- Keeps a transformer's core from touching the steel clamp beside its lower yoke. The core may be earthed at one point only.
- Datum: the top edge of the clamp's leg, and the middle of the nearest limb.
- Leg and yoke are 10 mm apart, face to face. Tape on the yoke takes 1 mm of this. The clamp is brought up over the core and needs 4 mm of play a side.
- The yoke's flank lies from 3 to 111 mm below the leg's top edge, and reaches down to 123 where the yoke swells at its joint.
- Lengthways, an insulated tie plate reaches 43 mm from the limb's middle; the leg ends at 307 mm.
- Only a few volts, but class F heat, dust and damp.
- 600 are needed each year.

Nothing here asks for more than a plain strip, so it is G11 laminate sawn to length and bonded to the inside of the leg. G11 is the glass-epoxy laminate for class F, and does not swell in damp. The commoner G10 doesn't swell either, but it is a class B laminate, good for about 130 °C, and class F heat means up to 155 °C: it would fall 25 °C short.

Of the 10 mm between leg and yoke, the tape takes 1 and the clamp's play 4. A board 4 mm thick leaves 5, so the clamp passes over without scraping.

It is 261 mm long, from 46 mm off the limb's middle, 3 clear of the tie plate's insulation, to the leg's end. It is 86 mm high and lies from 2 to 88 mm below the leg's top edge. The lowest 23 mm of the flank, 35 at the joint, face the steel across air alone, which is ample for a few volts. The board's task is to stop the iron from reaching the leg if the core shifts.

The part in OpenSCAD (millimetres):

```openscad
// Short lap board, G11 laminate. x = 0 is the limb's middle; y points up from the board's lower edge,
// which lies 88 below the top edge of the clamp's leg; z = 0 is the middle of its thickness.

$fn = 96;

FLANGE_X = 847;
TIE_PLATE_W = 80;
TIE_LINER_RIM = 3;
TIE_PLAY = 3;
TIE_ROOM = TIE_PLATE_W / 2 + TIE_LINER_RIM + TIE_PLAY;  // boards end so far from a limb's middle
PITCH = 540;
YOKE_BOARD_H = 86;
LAP_BOARD_T = 4;
end = FLANGE_X - PITCH;
thick = LAP_BOARD_T;

translate([TIE_ROOM, 0, -thick / 2])
    cube([end - TIE_ROOM, YOKE_BOARD_H, thick]);
```
